This link carries a robot's forearm from shoulder to elbow; 200 a year. Datum: shoulder axis along y, arm along x, forearm's plane y = 0.

- Shoulder reducer: pilot 245, seat y −195, twelve M16 on 195 from the far side. Its case is 325 across up to y −138 and 284 up to y −187.
- Elbow reducer at x 790: pilot 176, seat y −155, twelve M12 on 135.
- Cable tube there: pilot 55, flange face y −180, four M5 on 74.
- Round covers at y −293: six M5 on 280 and on 236.
- Hatch: four M6 at x 422 ± 82, z −3 ± 48, y −152. Inside, a clip screw M6 at (400, −270, 23).
- Rubber stop ring 44 × 84 × 18, facing the elbow, 174 from its axis at 195°.
- 6 mm gauge pin at x 176, z −87.
- In the elbow hub's rim: a 6 mm gauge hole on top, at y −165, to zero the elbow, and a mark at 15°, y −162, for the middle of its range.

The elbow sweeps past at y −149. Both reducers need grease plugs. Peak torque is 7.8 kN·m at the shoulder, 2.9 at the elbow. Cables run inside.

Cables inside and torque outside both point to a closed box, cast over a core. The beam is 136 mm wide and about 230 high, with 9 mm walls. Round the shoulder reducer it is cranked back to 96 mm wide. There 7.8 kN·m over a section modulus of about 316 cm³ gives 25 MPa, so strength isn't the question; sag at the tool is. Ductile iron is more than twice as stiff as aluminium, and its mass lies near the shoulder.

Each end is a round hub, 300 and 256 mm across, open at the back so that a wrench reaches the reducer screws. Covers close them. Both hubs are milled from both sides, and the pilots locate the reducers. Twelve M16 of class 12.9 hold about 15 kN·m by friction.

The crank leaves at least 25 mm beside the reducer's 284 mm case, and the 325 mm flange stays 16 mm short of the beam. The stop ring sits round a peg, on a seat milled 1 mm proud of the beam, and the hatch opens over the cable clip. The elbow's gauge hole is drawn as drilled only; it must be reamed like the shoulder's, or the pin's play goes into the zero.

The model, in CadQuery:

```python
"""Upper arm."""

from math import cos, radians, sin, tan
import cadquery as cq

X, Y, Z = cq.Vector(1, 0, 0), cq.Vector(0, 1, 0), cq.Vector(0, 0, 1)
ARM_L = 790
STOCK = 3  # machining stock on castings
LEAD_IN = 0.6
PITCH = {3: 0.5, 4: 0.7, 5: 0.8, 6: 1, 8: 1.25, 10: 1.5, 12: 1.75, 16: 2, 20: 2.5}
CLEAR = {3: 3.4, 4: 4.5, 5: 5.5, 6: 6.6, 8: 9, 10: 11, 12: 13.5, 16: 17.5, 20: 22}
FIT = "H7"
CORD, GLAND_DEPTH = 2.65, 2.1
CARRIER_RINGS = {"J2": 122, "J3": 90}  # bores of the O-rings between each carrier and its link


def polar(radius, angle, centre=(0, 0)):
    return centre[0] + radius * cos(radians(angle)), centre[1] + radius * sin(radians(angle))


def circle(diameter, count, centre=(0, 0)):
    """A bolt circle; it straddles its first axis."""
    return [polar(diameter / 2, 180 / count + 360 * k / count, centre) for k in range(count)]


def on_y(y, points):
    return [(x, y, z) for x, z in points]


def turned(section, at, out):
    """A section of (diameter, height) revolved about the axis that runs from at along out."""
    aside = X if abs(out.y) > 0.5 else Y
    return (
        cq.Workplane(cq.Plane(at, aside, aside.cross(out)))
        .polyline([(d / 2, z) for d, z in section])
        .close()
        .revolve(360, (0, 0, 0), (0, 1, 0))
    )


def holes(spots, out, d, depth, pitch=0, spot=(), reamed=False, runout=3):
    """Drilled holes that start at spots and run against out.

    With a pitch they are tapped to depth, and drilled runout pitches beyond the thread.
    spot is a spot face or counterbore: diameter, and height above the hole's start.
    """
    core, floor = d, depth
    if pitch:
        core, floor = round(d - pitch + 0.01, 1), depth + runout * pitch
    elif reamed:
        core, floor = d - 0.3, depth + 1
    section = [(0, spot[1]), spot, (spot[0], 0), (d, 0)] if spot else [(0, 0.5), (d, 0.5)]
    section.append((d, -depth))
    if core < d:
        section += [(core, -depth), (core, -floor)]
    section.append((0, -floor - core / 2 / tan(radians(59))))
    return [turned(section, at, out) for at in spots]


def tapped(spots, out, size, depth, spot=(), pitch=0):
    return holes(spots, out, size, depth, pitch or PITCH[size], spot)


def cleared(spots, out, size, thickness, spot=()):
    return holes(spots, out, CLEAR[size], thickness + 1, 0, spot)


def zero_hole(at, out, depth=8):
    """One of the two reamed holes, on either side of a joint, that take the gauge by which its axis is zeroed."""
    return holes([at], out, 6, depth)


def gallery(at, out, depth, d=9, size=10, pitch=1):
    """A drilling that leads grease to the outside, and the thread of its DIN 906 plug."""
    return tapped([at], out, size, size + 1, pitch=pitch) + holes([at], out, d, depth)


def pilot(diameter, depth):
    return diameter, depth, FIT


def seat(at, out, steps, over=2 * STOCK):
    """A stepped bore. A step is (diameter, depth); with a third word it is a fit, and has a lead-in."""
    section, level = [(0, over)], over  # how far the first step reaches above at
    for d, depth, *fit in steps:
        if fit:
            mouth = min(level, 0)
            section += [(d + 2 * LEAD_IN, z) for z in sorted({level, mouth}, reverse=True)]
            section.append((d, mouth - LEAD_IN))
        else:
            section.append((d, level))
        level = -depth
        section.append((d, level))
    return [turned(section + [(0, level)], at, out)]


def groove(at, out, inner, outer, depth, lead_in=0):
    """A ring sunk in a face. With lead_in, what stands inside it is a spigot."""
    mouth = [(inner - 4 * lead_in, lead_in), (inner, -lead_in)] if lead_in else [(inner, 0.1)]
    return [turned([*mouth, (inner, -depth), (outer, -depth), (outer, mouth[0][1])], at, out)]


def gland(bore, cord=CORD):
    """The outer wall of a face O-ring's groove. ISO 3601-2, pressure from inside: the ring lies on it."""
    return round(bore + 2 * cord - 0.1, 1)


def face_groove(at, out, bore):
    return groove(at, out, gland(bore) - 7.2, gland(bore), GLAND_DEPTH)


def funnel(at, out, d, depth=2.5):
    """The lead-in of a bore that an O-ring enters: 30 degrees a side."""
    cone = [(d + 2 * (z + depth) * tan(radians(30)), z) for z in (-depth - 1, 0.1)]
    return [turned([(0, cone[0][1]), *cone, (0, cone[1][1])], at, out)]


def flat(at, out, length, width, over=4 * STOCK):
    """A milled face: all that stands on a rectangle is taken off."""
    return [cq.Workplane(cq.Plane(at, X, out)).rect(length, width).extrude(over)]


def inset(corners, wall):
    """The corners of an anticlockwise outline, moved inward by wall."""
    moved = []
    for before, corner, after in zip(corners[-1:] + corners[:-1], corners, corners[1:] + corners[:1]):
        here = cq.Vector(*corner)
        a = Z.cross(here - cq.Vector(*before)).normalized()
        b = Z.cross(cq.Vector(*after) - here).normalized()
        there = here + (a + b) * (wall / (1 + a.dot(b)))
        moved.append((there.x, there.y))
    return moved


def boss(diameter, at, way, height, draft=3):
    """A cast boss of that diameter at its top, which lies at at."""
    foot = diameter / 2 + height * tan(radians(draft))
    return cq.Solid.makeCone(diameter / 2, foot, height, cq.Vector(*at), way * -1)


def pad(at, length, width, radius, height, draft):
    """A cast pad with rounded corners that rises along +y from at: length in x, width in z."""
    shrink = height * tan(radians(draft))
    foot = cq.Sketch().rect(width, length).vertices().fillet(radius)
    top = cq.Sketch().rect(width - 2 * shrink, length - 2 * shrink).vertices().fillet(radius - shrink)
    return (
        cq.Workplane("ZX", origin=at)
        .placeSketch(foot, top.moved(cq.Location(cq.Vector(0, 0, height))))
        .loft(ruled=True)
    )


J2_CARRIER_D, J2_CARRIER_BOLTS = 245, (195, 12)  # bolts: circle, count
J3_CARRIER_D, J3_CARRIER_BOLTS = 176, (135, 12)
J3_TUBE_PILOT = 55
SUMP = 3
MARK_AT = (176, -163, -87)  # on the upper arm. With the shoulder joint, J2, at zero a 6 mm gauge pin passes through a lug on the robot's shoulder into it
J2_ZERO = holes([MARK_AT], Y, 6, 27, reamed=True)
ARM_NEAR, ARM_FAR, ARM_PARTING, ARM_WALL = -154, -290, -222, 9
ARM_ROWS = [(30, -143, 94), (ARM_L, -106, 120)]  # x, lower and upper edge
ROOT_D, ROOT_FACE, ROOT_SEAT, ROOT_FLOOR = 300, -190, -195, -222
HEAD_D, HEAD_FACE, HEAD_SEAT, HEAD_FLOOR = 256, -150, -155, -180
HUB_RIM = -293
HATCH_AT, HATCH_L, HATCH_W, HATCH_Y = (422, -3), 192, 124, -152
HATCH_SPOTS = [(HATCH_AT[0] + u, HATCH_AT[1] + v) for u in (-82, 82) for v in (-48, 48)]
ARM_CLIP = (400, -270, 23)
ELBOW_BUFFER = (44, 84, 18)  # bore, outside, height. A lug on the elbow meets it three degrees past either end of J3's range
ELBOW_BUFFER_AT, ELBOW_BUFFER_Y = polar(174, 195, (ARM_L, 0)), ARM_NEAR + 1
BUFFER_PEG = (ELBOW_BUFFER_AT[0], ELBOW_BUFFER_Y + ELBOW_BUFFER[2], ELBOW_BUFFER_AT[1])
ARM_ZERO = zero_hole((ARM_L, -165, HEAD_D / 2 - 1.5), Z)
J2_CARRIER_HOLES = cleared(on_y(ROOT_FLOOR, circle(*J2_CARRIER_BOLTS)), -Y, 16, 36, (28, 6))
J3_CARRIER_HOLES = cleared(on_y(HEAD_FLOOR, circle(*J3_CARRIER_BOLTS, (ARM_L, 0))), -Y, 12, 34, (22, 6))
J3_TUBE_HOLES = tapped(on_y(HEAD_FLOOR, circle(74, 4, (ARM_L, 0))), -Y, 5, 12)
HATCH_HOLES = tapped(on_y(HATCH_Y, HATCH_SPOTS), Y, 6, 14)
ROOT_COVER_HOLES = tapped(on_y(HUB_RIM, circle(ROOT_D - 20, 6)), -Y, 5, 14)
HEAD_COVER_HOLES = tapped(on_y(HUB_RIM, circle(HEAD_D - 20, 6, (ARM_L, 0))), -Y, 5, 14)
MARK_HOLES = tapped([MARK_AT], Y, 8, 11, (18, 12))  # its screw keeps dirt out of the gauge hole behind it
TWIST_MARK = zero_hole(
    *on_y(-162, [polar(HEAD_D / 2 - 1.5, 15, (ARM_L, 0))]), cq.Vector(*on_y(0, [polar(1, 15)])[0]), 3
)  # the elbow's lug faces it in the middle of J3's range
ARM_PORTS = (
    tapped([(0, ROOT_FLOOR, 0)], -Y, 16, 15, (26, 6), 1.5) + holes([(0, ROOT_FLOOR, 0)], -Y, 14.5, 36)
)  # passes the J2 motor's axial screw
J3_OUTLET = gallery((ARM_L, -168, 1.5 - HEAD_D / 2), -Z, 92)  # beyond the reducer
ARM_ROOT_CUTS = [
    *flat((0, HUB_RIM, 0), -Y, 340, 340),
    *J2_CARRIER_HOLES,
    *ROOT_COVER_HOLES,
    *ARM_PORTS,
    *seat((0, ROOT_FACE, 0), Y, [(ROOT_D + 4, 0), pilot(J2_CARRIER_D, ROOT_FACE - ROOT_SEAT)]),
    *face_groove((0, ROOT_SEAT, 0), Y, CARRIER_RINGS["J2"]),
    *MARK_HOLES,
    *J2_ZERO,
]
ARM_HEAD_CUTS = [
    *flat((ARM_L, HUB_RIM, 0), -Y, 280, 280),
    *seat((ARM_L, HEAD_FLOOR, 0), -Y, [(94, 0)]),
    *J3_CARRIER_HOLES,
    *J3_TUBE_HOLES,
    *HEAD_COVER_HOLES,
    *funnel((ARM_L, HEAD_FLOOR, 0), -Y, J3_TUBE_PILOT),
    *flat((ARM_L, HEAD_FACE, 0), Y, 280, 280),
    *seat(
        (ARM_L, HEAD_FACE, 0),
        Y,
        [pilot(J3_CARRIER_D, HEAD_FACE - HEAD_SEAT), (82, HEAD_FACE - HEAD_SEAT + SUMP), pilot(J3_TUBE_PILOT, 35)],
    ),
    *holes([(ARM_L, HEAD_SEAT - SUMP, -36)], Y, 8, 10),
    *face_groove((ARM_L, HEAD_SEAT, 0), Y, CARRIER_RINGS["J3"]),
    *flat((HATCH_AT[0], HATCH_Y, HATCH_AT[1]), Y, 220, 150),
    *HATCH_HOLES,
    *tapped([ARM_CLIP], Y, 6, 12),
    *groove(BUFFER_PEG, Y, ELBOW_BUFFER[0], ELBOW_BUFFER[1] + 0.5, ELBOW_BUFFER[2], LEAD_IN),
]


def arm_beam(wall):
    """The upper arm's box section, drafted both ways from its parting; with a wall, the room inside."""
    sections = []
    for x, low, high in ARM_ROWS:
        corners = inset(
            [
                (ARM_FAR, low + 3),
                (ARM_PARTING, low),
                (ARM_NEAR, low + 3),
                (ARM_NEAR, high - 3),
                (ARM_PARTING, high),
                (ARM_FAR, high - 3),
            ],
            wall,
        )
        section = cq.Sketch().polygon(corners + corners[:1]).vertices("<X or >X").fillet(26 - wall)
        sections.append(section.moved(cq.Location(cq.Vector(x, 0, 0) if False else cq.Vector(0, 0, x))))
    beam = cq.Workplane("YZ").placeSketch(*sections).loft(ruled=True)
    crank = turned(
        [
            (0, ROOT_FACE - 4 - wall),
            (336 + 2 * wall, ROOT_FACE - 4 - wall),
            (400 + 2 * wall, ARM_NEAR + 12),
            (0, ARM_NEAR + 12),
        ],
        (0, 0, 0),
        Y,
    )
    return beam.cut(crank.edges("<Y").fillet(16 + wall))  # the crank round the J2 reducer


def upper_arm_body():
    x, z = HATCH_AT
    body = (
        arm_beam(0)
        .union(boss(22, (MARK_AT[0], MARK_AT[1] + 2, MARK_AT[2]), Y, 18, 10))
        .union(boss(ELBOW_BUFFER[0] + 3, BUFFER_PEG, Y, ELBOW_BUFFER[2]))
        .union(boss(ELBOW_BUFFER[1] - 4, (BUFFER_PEG[0], ELBOW_BUFFER_Y + 2, BUFFER_PEG[2]), Y, 4, 20))
    )
    for hub_x, d, face in ((0, ROOT_D, ROOT_FACE), (ARM_L, HEAD_D, HEAD_FACE)):
        section = [
            (0, HUB_RIM - STOCK),
            (d - 4, HUB_RIM - STOCK),
            (d, ARM_PARTING),
            (d - 4, face + STOCK),
            (0, face + STOCK),
        ]
        body = body.union(turned(section, (hub_x, 0, 0), Y))
    return body.union(pad((x, ARM_NEAR - 1, z), HATCH_L + 6, HATCH_W + 6, 12, 6, 15))


def upper_arm_room():
    room = arm_beam(ARM_WALL)
    for x, d, floor in ((0, ROOT_D, ROOT_FLOOR), (ARM_L, HEAD_D, HEAD_FLOOR)):
        hub = cq.Workplane("ZX", origin=(x, floor - 2, 0))
        room = room.cut(hub.circle((d - 12) / 2).extrude(2 - floor))
        hub = cq.Workplane("ZX", origin=(x, floor - 2, 0))
        room = room.union(hub.circle((d - 34) / 2).extrude(HUB_RIM - 10 - (floor - 2)))
    bore = cq.Workplane("ZX", origin=(ARM_L, HEAD_FLOOR - 5, 0)).circle(24).extrude(HEAD_FACE + 10 - (HEAD_FLOOR - 5))
    hatch = (
        cq.Workplane("ZX", origin=(HATCH_AT[0], HATCH_Y + 10, HATCH_AT[1]))
        .rect(84, 144)
        .extrude(-30)
        .edges("|Y")
        .fillet(20)
    )
    x, y, z = ARM_CLIP
    return (
        room.union(bore)
        .union(hatch)
        .cut(cq.Workplane(obj=boss(26, (MARK_AT[0], MARK_AT[1] - 36, MARK_AT[2]), -Y, 42)))
        .cut(pad((x, ARM_FAR + 2, z - 12), 28, 52, 8, y - ARM_FAR - 2, 5))
    )


arm = upper_arm_body().cut(upper_arm_room())
cuts = [*ARM_ROOT_CUTS, *ARM_HEAD_CUTS, *J3_OUTLET, *ARM_ZERO, *TWIST_MARK]
result = cq.Workplane(obj=arm.val().cut(*[cutter.val() for cutter in cuts]))
```
